A sparring machine's head is a wooden block on a sprung neck, padded by a left and a right core that meet on the middle plane, and the right one is wanted here, ten a year. From a point on that plane, level with the jaw's underside and 73 mm behind the front of the face, the block is 60 mm wide, reaches from 28 mm in front to 55 mm behind and from 30 to 170 mm up, with 12 mm corner radii, and the neck's 20 mm tube enters the underside 43 mm behind, leaning forward by 22 degrees. The finished head, under 1.4 mm of wound tape, measures 146 mm across, 190 mm deep and 226 mm high; gloved punches land on face, side and crown, and the neck gives way at roughly 100 N of steady push.

The core must put enough foam between a fist and the wood wherever a punch may land. I mill it from a 70 mm slab, lying on the flat middle plane. Ten a year wouldn't repay a foaming mould.

Half of the block's width goes into a pocket 30 mm deep. That leaves 40 mm of foam at the side of the head, about 41 mm at the face, 35 mm at the chin and more than 50 mm over the crown. It is thinner slantwise over the block's four upright edges, which are square: about 28 mm at the cheeks, 23 mm behind the temples and only 21 mm at the jaw's corners. Just below, where the front edges bend round to the block's underside and are still square, it is down to about 19 mm. Before the core is glued on, round the edges of the block to 10 mm all the way round both its sides, so that a punch that crushes the foam there doesn't meet a sharp corner. A half-round groove lets the neck's tube in from below. Pocket and groove place the core on the block, so it needs only glue.

The outside is cut in terraces: a first one of 18 mm, then thirteen steps of 4 mm. Their walls are upright, so a plain cutter can do them all from one side. The tape bridges the steps under its own tension and gives the round surface.

CAD program (build123d, mm):

```python
"""Right head core."""

import functools
import math
from bisect import bisect
from itertools import accumulate
from build123d import *

RIGHT = -1
UP = (Align.CENTER, Align.CENTER, Align.MIN)
MAST_Y = 15
NECK_Z = 1355
NECK_LEAN = 28
NECK_SPRING_L = 130
CUP_FLOOR = 6
CUP_RECESS = 2
NECK_TOP = 2 * CUP_FLOOR + NECK_SPRING_L
STEM_D = 20
STEM_L = 150
HEAD_AT, HEAD_LEAN, TAPE = (0, -108, 1502), 6, 1.4
SKULL_W = 60
SKULL_Y = (-28, 55)
SKULL_Z = (30, 170)
SKULL_R = 12
CORE_T = 70  # the slab for each half of the head
FIRST_TERRACE, TERRACE, TERRACE_ARC = 18, 4, 25  # foam is milled in terraces; the tape lies on their edges and draws them smooth
HEAD = [(-3, -40, 40, -26, 105, 2.6, 36), (7, -50, 50, -44, 113, 2.6, 28), (22, -60, 60, -58, 117, (2.7, 2.4), 20), (42, -68, 68, -67, 116, (2.7, 2.2), 14), (75, -72, 72, -71, 112, (2.6, 2.1), 6),
        (110, -73, 73, -73, 105, (2.5, 2), 2), (140, -73, 73, -73, 98, (2.4, 2), 0), (160, -73, 73, -73, 93, (2.3, 2), 0), (226, -72, 72, -72, 89, (2.3, 2), 0)]
CROWN = 54  # depth of the head's rounded top


def section(x, y0, y1, z0, z1, n, mid, slope, side):
    """The outline across X at x: y0 to y1 wide at height mid, z0 to z1 high. n: 2 an ellipse, 3 full, 6 nearly square; (above, below) if they differ. Both halves lean in from mid by slope, the draft."""
    y, half, edges = (y0 + y1) / 2, (y1 - y0) / 2, []
    for high, power in zip((z1 - mid, z0 - mid), n if isinstance(n, tuple) else (n, n)):
        if abs(high) < 1e-6:
            edges.append(Edge.make_line((x, y1, mid), (x, y0, mid)))
            continue
        lean = min(slope * abs(high), 0.6 * half)
        turns = [k * math.pi / 400 for k in range(401)]
        rise = [abs(math.sin(t)) ** (2 / power) if 0 < k < 400 else 0 for k, t in enumerate(turns)]
        fine = [Vector(x, y + (half - lean * r) * math.copysign(abs(math.cos(t)) ** (2 / power), math.cos(t)), mid + high * r) for t, r in zip(turns, rise)]
        run = [0, *accumulate((b - a).length for a, b in zip(fine, fine[1:]))]
        spots = [(bisect(run, s := run[-1] * k / 12) - 1, s) for k in range(1, 12)]
        points = [fine[0], *(fine[i] + (fine[i + 1] - fine[i]) * ((s - run[i]) / (run[i + 1] - run[i])) for i, s in spots), fine[-1]]
        ways = [Vector(0, -lean, way * high).normalized() * (run[-1] / 12) for way in (1, -1)]
        edges.append(Edge.make_spline(points, ways, parameters=list(range(13)), scale=False))
    return Wire([edges[side < 0], Edge.make_line((x, y0, mid), (x, y1, mid))] if side else edges)


def rounded(s, depth, how):
    """Rows that close the end s over depth: a "dome", a barrel about "y" or "z" (which narrows at its tip, for draft), or "flat" with an edge of that radius."""
    x, y0, y1, z0, z1, n, mid = s
    y, out = (y0 + y1) / 2, []
    for f in (0.12, 0.2, 0.3, 0.4, 0.5, 0.6, 0.7, 0.8, 0.87, 0.93, 0.97, 0.99, 1):
        fy, fz = {"dome": (f, f), "y": (1, f), "z": (f, 1 - (1 - f) ** 4 * 1.3), "flat": (1, 1)}[how]
        edge = abs(depth) * (1 - f) * (how == "flat")
        out.append((x + depth * (1 - math.sqrt(1 - f * f)), y + (y0 - y) * fy + edge, y + (y1 - y) * fy - edge, mid + (z0 - mid) * fz + edge, mid + (z1 - mid) * fz - edge, n, mid))
    return out


def even(rows):
    """Rows at even steps, on curves that pass through the given ones and never overshoot them: a loft through uneven sections bulges."""
    flat = [(*r[:5], *(r[5] if isinstance(r[5], tuple) else (r[5], r[5])), r[6]) for r in rows]
    steps = [math.hypot(b[0] - a[0], max(abs(v - u) for u, v in zip(a[1:5], b[1:5]))) for a, b in zip(flat, flat[1:])]
    rates = [[(v - u) / h for u, v in zip(a, b)] for a, b, h in zip(flat, flat[1:], steps)]
    slopes = [rates[0], *([2 * p * q / (p + q) if p * q > 0 else 0 for p, q in zip(a, b)] for a, b in zip(rates, rates[1:])), rates[-1]]
    out, count = [], min(max(round(sum(steps) / 15), 20), 40)
    for i in range(count):
        s, k = i * sum(steps) / (count - 1), 0
        while k < len(steps) - 1 and s > steps[k]:
            s, k = s - steps[k], k + 1
        t, h = s / steps[k], steps[k]
        r = [(1 + 2 * t) * (1 - t) ** 2 * a + t * (1 - t) ** 2 * h * p + t * t * (3 - 2 * t) * b + t * t * (t - 1) * h * q for a, b, p, q in zip(flat[k], flat[k + 1], slopes[k], slopes[k + 1])]
        out.append((*r[:5], (r[5], r[6]), r[7]))
    return out


def laid(rows, wall, start, end, past):
    rows = [(*r[:5], r[5] if len(r) > 5 else 2.5, r[6] if len(r) > 6 else (r[3] + r[4]) / 2) for r in rows]
    if wall:
        slope = lambda k, i: (rows[min(k + 1, len(rows) - 1)][i] - rows[max(k - 1, 0)][i]) / (rows[min(k + 1, len(rows) - 1)][0] - rows[max(k - 1, 0)][0])
        rows = [(r[0], *(r[i] + wall * math.hypot(1, slope(k, i)) * (1 if i % 2 else -1) for i in range(1, 5)), *r[5:]) for k, r in enumerate(rows)]
    for way, how in ((1, start), (-1, end)):
        first, rest = (rows[0], rows[1:]) if way > 0 else (rows[-1], rows[-2::-1])
        first = (first[0] + way * (wall if how else -past * bool(wall)), *first[1:])
        rows = ((rounded(first, way * max(how[0] - wall, 1), how[1]) if how else [first]) + rest)[::way]
    return even(rows)


def body(rows, wall=0.0, start=None, end=None, side=0, past=1.0, draft=0, at=Plane.XY):
    """A smooth solid along X through rows (x, y0, y1, z0, z1, n, mid); n and mid may be left off; mid = z0 (a flat bottom) is for solid bodies with square or dome ends only.
    start, end: (depth, "dome", "y", "z" or "flat") closes that end inside the first or last x, round or with an edge radius, and the next row lies further in than depth; None cuts it square and leaves it open.
    With wall: the room inside, which runs past an open end. side: 1 or -1 gives only what lies above or below mid; a room then reaches 1 past it, so that a half shell is the one less the other. at: where X, Y and Z lie."""
    rows = [(*r[:6], r[6] - side * bool(wall)) for r in laid(rows, wall, start, end, past)]
    near = [(rows[max(k - 1, 0)], rows[min(k + 1, len(rows) - 1)]) for k in range(len(rows))]
    steep = [min(math.hypot(1, max(abs(b[1] - a[1]), abs(b[2] - a[2])) / (b[0] - a[0])), 4) for a, b in near]
    return Solid.make_loft([at * section(*r, math.tan(math.radians(draft)) * s, side) for r, s in zip(rows, steep)])


def neck(along=0):
    return Pos(0, MAST_Y, NECK_Z) * Rot(NECK_LEAN, 0, 0) * Pos(0, 0, along)


HEAD_PLACE = Pos(HEAD_AT) * Rot(HEAD_LEAN, 0, 0)
STANDING = Plane((0, 0, 0), x_dir=(0, 0, 1), z_dir=(0, 1, 0))  # rows that run upward


def terraces(form, floor, thickness):
    """The top of each terrace above the floor, and its outline there: the form's section, in arcs."""
    count, steps = math.ceil((thickness - FIRST_TERRACE) / TERRACE), []
    for top in (FIRST_TERRACE + (thickness - FIRST_TERRACE) * k / count for k in range(count + 1)):
        cut = floor.offset(top).to_local_coords(form).split(Plane.XY, Keep.BOTTOM).faces().filter_by(Plane.XY).sort_by(Axis.Z)[-1]
        with BuildSketch() as outline:
            with BuildLine():
                for edge in cut.outer_wire().edges():
                    arcs = 1 if edge.geom_type == GeomType.LINE else math.ceil(edge.length / TERRACE_ARC)
                    for start, middle, end in ([edge @ ((k + part) / arcs) for part in (0, 0.5, 1)] for k in range(arcs)):
                        if (middle - (start + end) / 2).length < 0.05:
                            Line(start, end)
                        else:
                            ThreePointArc(start, middle, end)
            make_face()
        steps.append((top, outline.sketch))
    return steps


def terraced(steps, floor):
    with BuildPart() as block:
        for low, (top, outline) in zip([0, *[top for top, _ in steps]], steps):
            extrude(floor.offset(low) * outline, amount=top - low, dir=floor.z_dir)
    return block.part


@functools.cache
def head_form(wall=0):
    """Cut off flat under the jaw."""
    return body(HEAD, wall, end=(CROWN, "dome"), at=STANDING).split(Plane.XY.offset(wall), Keep.TOP)


def stem_in_head():
    return HEAD_PLACE.inverse() * neck(NECK_TOP - CUP_RECESS)


def skull_outline():
    """x runs to the back of the head, y up."""
    with BuildSketch() as outline:
        with Locations((SKULL_Y[0], SKULL_Z[0])):
            RectangleRounded(SKULL_Y[1] - SKULL_Y[0], SKULL_Z[1] - SKULL_Z[0], SKULL_R, align=(Align.MIN, Align.MIN))
    return outline.sketch


@functools.cache
def core_terraces():
    return terraces(head_form(TAPE), Plane.YZ, CORE_T)


side = RIGHT

form, outline = terraced(core_terraces(), Plane.YZ), Plane.YZ * skull_outline()
with BuildPart() as core:
    add(form)
    extrude(outline, amount=SKULL_W / 2, both=True, mode=Mode.SUBTRACT)
    with Locations(stem_in_head()):
        Cylinder(STEM_D / 2, STEM_L, align=UP, mode=Mode.SUBTRACT)
    if side == RIGHT:
        mirror(about=Plane.YZ, mode=Mode.REPLACE)

result = core.part
```
